In a robot mower the cutting motor's carriage slides up and down on two rods. This part spans the carriage and holds the rods' upper ends and the lifting motor.

Datum: the cutter's axis, at the top of four bosses in the tub; x right, y forward, z up, in mm.

- Bosses: 8.4 across, at (±40, −58) and (±46, 44), for 4.2 mm screws from above.
- Rods: 8 across, at (±56, 0), tops at z 88.5. Their feet enter sockets in the tub, so they must stand true.
- At its upper end the carriage reaches z 73 at the rods and should stop there.
- Stepper with NEMA 17 face at (0, −52), face at z 78, pilot 22 across, M3 holes on a 31 square. It pushes or pulls with 120 N.
- A carriage post, 12 across at (0, 47), rises to z 82. A sensor board lies over it at z 86, with screws at (±11, 47).
- Dry, warm; 60,000 a year.

Everything here depends on two parallel rods, so both seats are reamed in one jig after moulding. At 7.94 mm they hold the 8 mm rods by a press fit, 15.5 mm long. The seats' lower ends lie at z 73 and are the carriage's upper stop.

The body is a 3 mm plate on four hollow legs. Each foot is a small funnel that finds its boss, because the unit goes in blind with the rods already fitted. The screw drops down the leg and clamps a 3 mm floor.

Glass-filled nylon keeps its grip on the rods when warm, where polypropylene would creep. The motor's 120 N is shared by the two rear legs. Beside the motor, 60 N at 19 mm bends a section 52 mm wide, which gives about 15 MPa.

Ribs 6 mm high stiffen the plate lengthwise and tie in the rod seats. A 13.5 mm hole lets the post through to the sensor board, which stands on two posts of its own.

The part in CadQuery (millimetres):

```python
"""Lift bridge, drawn about the cutter's axis. Here z counts from the ground: the brief's datum, the top of the bosses, lies at z = 141."""

import math
import cadquery as cq

WALL = 3  # the plate, and the floor that each leg's screw clamps
ROOT = 0.8
BIG_CLEAR = 4.8
BIG_BOSS = 8.4
SMALL_PILOT = 2.3
SMALL_BOSS = 6.2


def slope(degrees):
    return math.tan(math.radians(degrees))


def turned(profile, places):
    """A section of corners (r, z) turned about the upright through each place."""
    solid = cq.Workplane("XZ").polyline(profile).close().revolve(360, (0, 0, 0), (0, 1, 0)).val()
    return cq.Workplane("XY").pushPoints(places).eachpoint(lambda loc: solid.moved(loc))


def peg(d, z0, z1, places, draft=0):
    """A round of diameter d at z1; it widens toward z0 by draft degrees."""
    return turned([(0, z0), (d / 2 + abs(z1 - z0) * slope(draft), z0), (d / 2, z1), (0, z1)], places)


def pilot(d, mouth, floor, places):
    """A cored hole with the least draft, of diameter d at half its depth."""
    return peg(d - abs(mouth - floor) * slope(0.6), mouth, floor, places, 0.6)


def rib(length, width, z0, z1, places):
    """A drafted rib centred on each place, with its root at z0 and its edge, of the given size, at z1."""
    grow = 2 * (z1 - z0) * slope(0.7)
    return (
        cq.Workplane("XY", origin=(0, 0, z0))
        .pushPoints(places)
        .rect(length + grow, width + grow)
        .extrude(z1 - z0, taper=0.7)
    )


HALL_POST = 8
GUIDES, LIFT_AT, HOME_AT = [(56, 0), (-56, 0)], (0, -52), (0, 47)
LEGS, LEG_Z, BRIDGE_Z = [(40, -58), (-40, -58), (46, 44), (-46, 44)], 141, 216
SLEEVE_TOP = 212
GUIDE_Z1 = 229.5
GUIDE_BORE = 7.94
BUSH_FLANGE = 2


def reamed(d, z0, z1, places):
    """A bore that is reamed through after moulding, with a lead-in at each end."""
    r = d / 2
    return turned([(0, z0), (r + 0.5, z0), (r, z0 + 0.5), (r, z1 - 0.5), (r + 0.5, z1), (0, z1)], places)


LIFT_SCREWS = [(LIFT_AT[0] + x, LIFT_AT[1] + y) for x in (-15.5, 15.5) for y in (-15.5, 15.5)]  # NEMA 17
HOME_HOLES = [(HOME_AT[0] + x, HOME_AT[1]) for x in (-11, 11)]

top, foot = BRIDGE_Z + WALL, LEG_Z - 2.5
half = [(50, -76), (67, -8), (67, 8), (56, 58)]
plan = half + [(-x, y) for x, y in reversed(half)]

plate = (
    cq.Workplane("XY", origin=(0, 0, BRIDGE_Z))
    .polyline(plan)
    .close()
    .extrude(WALL)
    .edges("|Z")
    .filter(lambda e: abs(e.Center().y) > 50)
    .fillet(12)
    .edges("|Z")
    .filter(lambda e: abs(e.Center().y) < 9)
    .fillet(10)
)

bridge = (
    plate.union(peg(13, BRIDGE_Z + 1, foot, LEGS, 0.8))
    .union(peg(13.5, BRIDGE_Z + 1, SLEEVE_TOP + BUSH_FLANGE, GUIDES))
    .union(peg(13.5, top - 1, GUIDE_Z1, GUIDES, 1))
    .union(rib(23, 1.8, top - 1, top + 6, [(38.5, 0), (-38.5, 0)]))
    .union(peg(SMALL_BOSS, top - 1, top + HALL_POST, HOME_HOLES, 0.7))
    .union(rib(1.8, 122, top - 1, top + 6, [(27, -11), (-27, -11)]))
)


def rib_joint(edge):
    """Whether the edge lies where a cross rib meets the long rib or the guide's boss, above the plate."""
    c = edge.Center()
    return abs(c.y) < 1.5 and top + 1 < c.z < top + 7 and any(abs(abs(c.x) - x) < 1 for x in (28, 49))


# the roots on both sides of the plate, and the inside corners between the ribs and bosses
plate_faces = bridge.faces("|Z").filter(lambda f: len(f.innerWires()) > 0).vals()
roots = [edge for face in plate_faces for wire in face.innerWires() for edge in wire.Edges()]
joints = bridge.edges().filter(rib_joint).vals()
bridge = bridge.newObject(roots + joints).fillet(ROOT)

# each foot is a funnel that finds its boss in the tub
funnel = [
    (0, foot),
    (5.3, foot),
    (BIG_BOSS / 2 + 0.3, LEG_Z),
    (BIG_CLEAR / 2, LEG_Z),
    (BIG_CLEAR / 2, LEG_Z + WALL),
    (4.5, LEG_Z + WALL),
    (5.6, top),
    (0, top),
]
window = cq.Workplane("XY", origin=(0, 4, 210)).rect(42, 56).extrude(15).edges("|Z").fillet(10)

result = (
    bridge.cut(turned(funnel, LEGS))
    .cut(reamed(GUIDE_BORE, SLEEVE_TOP + BUSH_FLANGE, GUIDE_Z1, GUIDES))
    .cut(window)
    .cut(peg(22.2, 210, 225, [LIFT_AT]))
    .cut(peg(13.5, 210, 225, [HOME_AT]))
    .cut(peg(3.4, 210, 225, LIFT_SCREWS))
    .cut(pilot(SMALL_PILOT, top + HALL_POST, top - 0.6, HOME_HOLES))
)
```
